This is the upper case of a desk voice assistant styled as an early-eighties computer; it holds two keys, a speaker and a battery, and each key may be pressed with 60 N. From the middle of the base's lower front edge (x right, y back, z up, mm), it stands on a 43 x 48.5 base at z 10, screwed from below at x ±17, y 7.5 and 44.6, and meets a front frame on a plane that leans back 5° from y 3.2 and is 45.6 long; from there the top falls 6.5° to the rear, with MX switches 14.8 and 31.3 along it, whose caps are 17.2 wide, the front one reaching 16.3 above its mounting plate and 1.9 proud of the case. A 30 x 20 x 7 speaker faces the left wall at y 25, z 22.9, a 32 x 20 x 7 pouch cell must come out forwards, leads are plugged in from behind after closing, a 2.4 thick rear plate is then screwed on at x ±17, z 26.4, and 300 are needed a year.

Three hundred a year does not pay for a mould with this much inside it, so the shell is filament-printed in PLA, standing on its front seam. Whatever closes toward the back does so on slopes or over short bridges, and no supports are needed.

The keys sit in a trough 19 wide at its rims, which lets the caps pass with 0.9 on each side. Its floor, 14.4 down, is the 1.5 thick switch plate. Under 60 N each side ledge carries 30 N at 3.4 from the middle of the 1.4 thick wall: 102 N·mm over 4.6 mm³, or 22 MPa, along the layers.

The left shoulder has two 1 mm springy walls whose barbs snap 0.45 over the speaker's back. The right one has a sleeve open to the front, 8 wide, so a 7 mm cell can swell a little.

A rear opening, 23 x 22.2, gives access to the plugs. Catches near the top of the seam and a springy tongue in the trough's front wall hold the front frame.

The part in CadQuery (millimetres):

```python
"""Shell."""

from math import cos, radians, sin, tan
import cadquery as cq

WIDTH, DEPTH, BASE_H = 43, 48.5, 10
WALL = 2
EDGE_R = 1.6
FIT = 0.25  # play on each side between prints that go into one another
LEAD_IN, SEAM_EDGE = 0.4, 0.2
SEAM_Y, FACE_H, FACE_TILT = 3.2, 45.6, 5  # foot, length and lean of the seam between bezel and shell
TOP_SLOPE = 6.5
BEVEL_Y, BEVEL_Z, BEVEL_R = 41.6, 40.8, 2.5
TROUGH_W, TROUGH_R = 19, 1.5
RIM, TROUGH_WALL = 0.6, 1.4  # the shoulders overhang the trough's walls
GROOVES, GROOVE_Y, GROOVE_PITCH = 6, 9.1, 2
GROOVE_X, GROOVE_L, GROOVE_W, GROOVE_DEPTH = 15.8, 8.4, 0.6, 0.6
VENT_COLUMNS, VENT_Y, VENT_L, VENT_W = 6, 25, 4.6, 1
VENT_PITCH, VENT_ROW_PITCH = 5.2, 1.8
SHELL_VENT_ROWS, SHELL_VENT_Z = 3, 17.5
INSIDE_X, INSIDE_Y = WIDTH / 2 - WALL, DEPTH - WALL
WELL_X = TROUGH_W / 2 + RIM
POCKET_X = WELL_X + TROUGH_WALL  # where the room in each shoulder begins
HOOK_Y = 41.5
CATCH = 1.2
CATCH_T = 0.9
EAR_W = 4.3
EAR_T = 2.4
LATCH_W = 6
LATCH_SLIT = 0.6
FRONT_KEY_Y, REAR_KEY_Y = 14.8, 31.3
WELL_WALL, WELL_TOP, PLATE_DEPTH = 1.2, FACE_H - WALL, 14.4  # the trough's front wall and floor
MX_PLATE = 1.5
MX_HOLE = 14
HOLE_SHRINK, BRIDGE = 0.1, 9  # by which a printed hole comes out small, and the widest span that the shell bridges
PLATE_T = 2.4
PLATE_Z = 26.4
SILL_H = 2.5
SILL_Y = INSIDE_Y - INSIDE_X + BRIDGE / 2
PLATE_SCREW_X = 17
CASE_SCREW_L = 10
PLATE_SCREW_L = 7
PILOT_D = 1.6
BOSS_D = 5
TIP_ROOM = 0.6
CASE_SCREW_X, CASE_SCREW_YS, CASE_SCREW_Z = 17, (7.5, 44.6), 5.6
FRONT_BOSS_H = 7.2
CASE_SCREWS = [(s * CASE_SCREW_X, y) for y in CASE_SCREW_YS for s in (-1, 1)]
GASKET_SQUEEZE = 0.3
ADAPTER_SCREW_YS = (12.6, 38.7)
SPEAKER_L, SPEAKER_H, SPEAKER_T, SPEAKER_Z = 30, 20, 7, 22.9
GASKET_L = 28
GASKET_T = 1.5
SPEAKER_FACE_X = -INSIDE_X + GASKET_T * (1 - GASKET_SQUEEZE)
SPEAKER_BACK_X = SPEAKER_FACE_X + SPEAKER_T
SPEAKER_FRONT = VENT_Y - SPEAKER_L / 2 - FIT
CLIP_T, CLIP_PLAY, CLIP_BARB, CLIP_LAND, CLIP_RAMP, CLIP_END = 1, 0.1, 0.45, 0.2, 1.3, 30
LAND_W, LAND_T = 3.5, 0.9
CORBEL_Y = VENT_Y + SPEAKER_L / 2 + FIT - (SPEAKER_FACE_X + INSIDE_X)  # the rear corners are filled at 45 degrees from here
CELL_L = 32
CELL_H = 20
CELL_Y = sum(ADAPTER_SCREW_YS) / 2
CELL_PAD_SQUEEZED = 1.8
SLEEVE_T, SLEEVE_STOP_T = 1.2, 1.6
ADAPTER_T = 1.6
CELL_Z = -ADAPTER_T - CELL_PAD_SQUEEZED - CELL_L / 2
FACE = cq.Plane((0, SEAM_Y, BASE_H), (1, 0, 0), (0, -cos(radians(FACE_TILT)), sin(radians(FACE_TILT))))
TOP = cq.Plane(FACE.toWorldCoords((0, FACE_H)), (1, 0, 0), (0, sin(radians(TOP_SLOPE)), cos(radians(TOP_SLOPE))))
BACK = cq.Plane((0, DEPTH, 0), (-1, 0, 0), (0, 1, 0))
UNDERSIDE = cq.Plane((0, 0, BASE_H), (-1, 0, 0), (0, 0, -1))
FROM_BEZEL = FACE.location.inverse  # the case's frame, in the bezel's


def behind_seam(y, depth=0):
    """The case's y and z of a place y up the seam and depth behind it."""
    point = FACE.toWorldCoords((0, y, -depth))
    return point.y, point.z


def under_top(y, depth=0):
    """The case's y and z, at y, on a plane depth under the top."""
    slope = radians(TOP_SLOPE)
    return y, TOP.origin.z - (y - TOP.origin.y) * tan(slope) - depth / cos(slope)


def across_seam(y):
    """A workplane square to the seam, y up it, that faces down."""
    return cq.Workplane(cq.Plane(FACE.toWorldCoords((0, y, 0)), (1, 0, 0), FACE.yDir * -1))


def both_sides(points):
    """The right half of an outline, closed by its mirror image."""
    return points + [(-x, y) for x, y in reversed(points)]


def vents(rows, z):
    """A field of round-ended slots, in the case's y and z."""
    return (
        cq.Workplane("YZ")
        .center(VENT_Y, z)
        .rarray(VENT_PITCH, VENT_ROW_PITCH, VENT_COLUMNS, rows)
        .slot2D(VENT_L, VENT_W)
    )


def shell_room():
    """The room under the shoulders, open in front and below; whatever closes it toward the back does so at a printable slope."""
    front, foot, rear = SEAM_Y - 2 * WALL, BASE_H - 2 * WALL, DEPTH + 2 * WALL
    bevel_slope = (under_top(BEVEL_Y)[1] - BEVEL_Z) / (DEPTH - BEVEL_Y)
    plan = (
        cq.Workplane("XY")
        .polyline(both_sides([(INSIDE_X, front), (INSIDE_X, CORBEL_Y), (POCKET_X, CORBEL_Y + INSIDE_X - POCKET_X), (POCKET_X, rear)]))
        .close()
        .extrude(TOP.origin.z)
    )
    return (
        cq.Workplane("YZ")
        .polyline([(front, foot), (rear, foot), (rear, BEVEL_Z - bevel_slope * (rear - DEPTH)), under_top(BEVEL_Y), under_top(front)])
        .close()
        .offset2D(-WALL, "intersection")
        .extrude(INSIDE_X, both=True)
        .intersect(plan)
    )


def cell_sleeve():
    """The walls round the cell, with noses at 45 degrees; the cell's lead leaves by the notch between them."""
    mouth, stop = -CELL_Z - CELL_L / 2, -CELL_Z + CELL_L / 2 + CELL_PAD_SQUEEZED
    shelf, roof, floor = CELL_Y - CELL_H / 2, CELL_Y + CELL_H / 2 + 2 * FIT, FACE_H - PLATE_DEPTH - MX_PLATE
    shelf_nose = mouth + INSIDE_X - WELL_X
    notch = (floor - shelf + mouth + shelf_nose) / 2
    sleeve = (
        cq.Workplane(FACE)
        .workplane(offset=-mouth)
        .moveTo(WELL_X, shelf - SLEEVE_T)
        .rect(INSIDE_X - WELL_X, roof - shelf + 2 * SLEEVE_T, centered=False)
        .extrude(-(stop + SLEEVE_STOP_T - mouth))
    )
    sleeve = sleeve.cut(
        across_seam(shelf)
        .polyline([(WELL_X, -mouth), (WELL_X, -shelf_nose), (INSIDE_X, -mouth)])
        .close()
        .extrude(SLEEVE_T)
    )
    sleeve = sleeve.cut(
        cq.Workplane("YZ", origin=(WELL_X, 0, 0))
        .polyline([behind_seam(shelf, mouth), behind_seam(shelf, shelf_nose), behind_seam(floor + mouth - notch, notch), behind_seam(floor, mouth)])
        .close()
        .extrude(TROUGH_WALL)
    )
    room = (
        cq.Workplane(FACE)
        .moveTo(POCKET_X, shelf)
        .rect(INSIDE_X - POCKET_X, roof - shelf, centered=False)
        .extrude(-stop)
    )
    return sleeve, room


def speaker_clips():
    """The two springy walls above and below the speaker, each with a barb and a nose at 45 degrees."""
    side, tip = SPEAKER_H / 2 + CLIP_PLAY, SPEAKER_BACK_X + CLIP_LAND + CLIP_RAMP
    barb = SPEAKER_H / 2 - CLIP_BARB
    nose = (
        cq.Workplane("XY", origin=(0, 0, SPEAKER_Z))
        .polyline([(-INSIDE_X, SPEAKER_FRONT), (tip, SPEAKER_FRONT), (tip, SPEAKER_FRONT + tip + INSIDE_X)])
        .close()
        .extrude(SPEAKER_H, both=True)
    )
    return (
        cq.Workplane("XZ", origin=(0, CLIP_END, SPEAKER_Z))
        .polyline([(-INSIDE_X, side), (SPEAKER_BACK_X, side), (SPEAKER_BACK_X, barb), (SPEAKER_BACK_X + CLIP_LAND, barb),
                   (tip, side + CLIP_LAND), (tip, side + CLIP_T), (-INSIDE_X, side + CLIP_T)])
        .close()
        .extrude(CLIP_END - SPEAKER_FRONT)
        .cut(nose)
        .mirror("XY", (0, 0, SPEAKER_Z), union=True)
    )


def on_rim(edge):
    """Whether an edge of a shoulder's side belongs to its top or back."""
    return edge.Center().y > DEPTH / 4 and edge.Center().z > BASE_H + 1


front, floor, cut_out = SEAM_Y - WALL, PLATE_DEPTH + MX_PLATE, MX_HOLE + HOLE_SHRINK
room, clips, (sleeve, sleeve_room) = shell_room(), speaker_clips(), cell_sleeve()

# Two shoulders with rounded edges, broken at the seam
shell = (
    cq.Workplane("YZ", origin=(TROUGH_W / 2, 0, 0))
    .polyline([behind_seam(0), (DEPTH, BASE_H), (DEPTH, BEVEL_Z), under_top(BEVEL_Y), behind_seam(FACE_H)])
    .close()
    .extrude((WIDTH - TROUGH_W) / 2)
    .edges("|X")
    .filter(lambda e: e.Center().y > DEPTH / 2 and e.Center().z > BASE_H + 1)
    .fillet(BEVEL_R)
)
shell = shell.faces(">X").edges().filter(on_rim).fillet(EDGE_R)
shell = shell.faces("<X").edges().filter(on_rim).fillet(TROUGH_R)
shell = shell.faces("<Y").edges().filter(lambda e: e.Center().z > BASE_H + 1).chamfer(SEAM_EDGE)
shell = shell.mirror("YZ", union=True).cut(room)

# The trough's walls, its floor, which is the keys' plate, and its front wall
wall = (
    cq.Workplane("YZ", origin=(WELL_X, 0, 0))
    .polyline([under_top(front, floor), under_top(DEPTH, floor), (DEPTH, BEVEL_Z - WALL),
               under_top(BEVEL_Y - WALL / 2, WALL / 2), under_top(front, WALL / 2)])
    .close()
    .extrude(TROUGH_WALL)
)
plate = (
    cq.Workplane("YZ")
    .polyline([under_top(front, floor), under_top(DEPTH, floor), under_top(DEPTH, PLATE_DEPTH), under_top(front, PLATE_DEPTH)])
    .close()
    .extrude(WELL_X, both=True)
)
front_wall_h = WELL_TOP - FACE_H + floor - MX_PLATE / 2
front_wall = (
    cq.Workplane(FACE)
    .center(0, WELL_TOP - front_wall_h / 2)
    .rect(2 * WELL_X, front_wall_h)
    .extrude(-WELL_WALL)
)
# Two slits free the tongue that latches the bezel
slit_h = WELL_TOP - FACE_H + PLATE_DEPTH
slits = (
    cq.Workplane(FACE)
    .center(0, WELL_TOP - slit_h / 2)
    .rarray(LATCH_W + LATCH_SLIT, 1, 2, 1)
    .rect(LATCH_SLIT, slit_h)
    .extrude(-WELL_WALL)
)
shell = shell.union(wall).union(wall.mirror("YZ")).union(plate).union(front_wall.cut(slits))

# Shoulder grooves
shell = shell.cut(
    cq.Workplane(TOP)
    .center(0, GROOVE_Y + GROOVE_PITCH * (GROOVES - 1) / 2)
    .rarray(2 * GROOVE_X, GROOVE_PITCH, 2, GROOVES)
    .slot2D(GROOVE_L, GROOVE_W)
    .extrude(GROOVE_DEPTH, both=True)
)

# Side vents
shell = shell.cut(vents(SHELL_VENT_ROWS, SHELL_VENT_Z).extrude(WIDTH, both=True))
# The outermost left vents end blind where the speaker's gasket crosses them
shell = shell.union(
    cq.Workplane("XY", origin=(-INSIDE_X - LAND_T / 2, VENT_Y, SHELL_VENT_Z))
    .rarray(1, GASKET_L, 1, 2)
    .box(LAND_T, LAND_W, SHELL_VENT_ROWS * VENT_ROW_PITCH)
)

# Cut-outs for two MX switches; behind each switch they close in at 45 degrees
for key_y in (FRONT_KEY_Y, REAR_KEY_Y):
    shell = shell.cut(
        cq.Workplane(TOP)
        .workplane(offset=-floor)
        .center(0, key_y)
        .polyline(both_sides([(cut_out / 2, -cut_out / 2), (cut_out / 2, cut_out / 2), (BRIDGE / 2, cut_out - BRIDGE / 2)]))
        .close()
        .extrude(MX_PLATE)
    )

# Catches for the bezel's hooks, each with a lead-in
rib = (
    across_seam(HOOK_Y)
    .polyline([(INSIDE_X, 0), (INSIDE_X - CATCH, 0), (INSIDE_X - CATCH, -CATCH_T), (INSIDE_X, -CATCH_T - CATCH)])
    .close()
    .extrude(-(FACE_H - WALL / 2 - HOOK_Y))
)
lead_in = cq.Workplane(obj=cq.Solid.extrudeLinear(rib.faces("<Z").val(), (FACE.xDir - FACE.yDir) * CATCH))
catch = rib.union(lead_in)
shell = shell.union(catch).union(catch.mirror("YZ"))

# Front bosses, cut back for the roots of the bezel's ears
boss = (
    cq.Workplane("YZ", origin=(CASE_SCREW_X - EAR_W / 2, 0, 0))
    .polyline([(CASE_SCREW_YS[0] - BOSS_D / 2, BASE_H), (SPEAKER_FRONT, BASE_H), (SPEAKER_FRONT, BASE_H + FRONT_BOSS_H),
               (SEAM_Y, BASE_H + FRONT_BOSS_H), (SEAM_Y, BASE_H + EAR_T + LEAD_IN)])
    .close()
    .extrude(INSIDE_X - CASE_SCREW_X + EAR_W / 2)
)
shell = shell.union(boss).union(boss.mirror("YZ"))

# Sill of the rear opening, on gussets at 45 degrees: it keeps the leads off the base's rim
shell = shell.union(
    cq.Workplane("XY", origin=(0, 0, BASE_H))
    .polyline(both_sides([(BRIDGE / 2, INSIDE_Y), (INSIDE_X, SILL_Y), (INSIDE_X, INSIDE_Y), (POCKET_X, DEPTH)]))
    .close()
    .extrude(SILL_H)
)

# What holds the speaker and the cell
shell = shell.union(clips).union(sleeve).cut(sleeve_room)

# Nothing stands out in front of the seam
shell = shell.cut(cq.Workplane(FACE).rect(2 * WIDTH, 4 * FACE_H).extrude(DEPTH))

# Pilot holes
shell = (
    shell.copyWorkplane(cq.Workplane(BACK))
    .pushPoints([(PLATE_SCREW_X, PLATE_Z), (-PLATE_SCREW_X, PLATE_Z)])
    .cskHole(PILOT_D, PILOT_D + 2 * LEAD_IN, 90, PLATE_SCREW_L - PLATE_T + TIP_ROOM)
)
shell = (
    shell.copyWorkplane(cq.Workplane(UNDERSIDE))
    .pushPoints(CASE_SCREWS)
    .cskHole(PILOT_D, PILOT_D + 2 * LEAD_IN, 90, CASE_SCREW_Z + CASE_SCREW_L - BASE_H + TIP_ROOM)
)

# Its own frame is the bezel's: the seam, on which it is printed, is z = 0
result = cq.Workplane(obj=shell.val().moved(FROM_BEZEL))
```
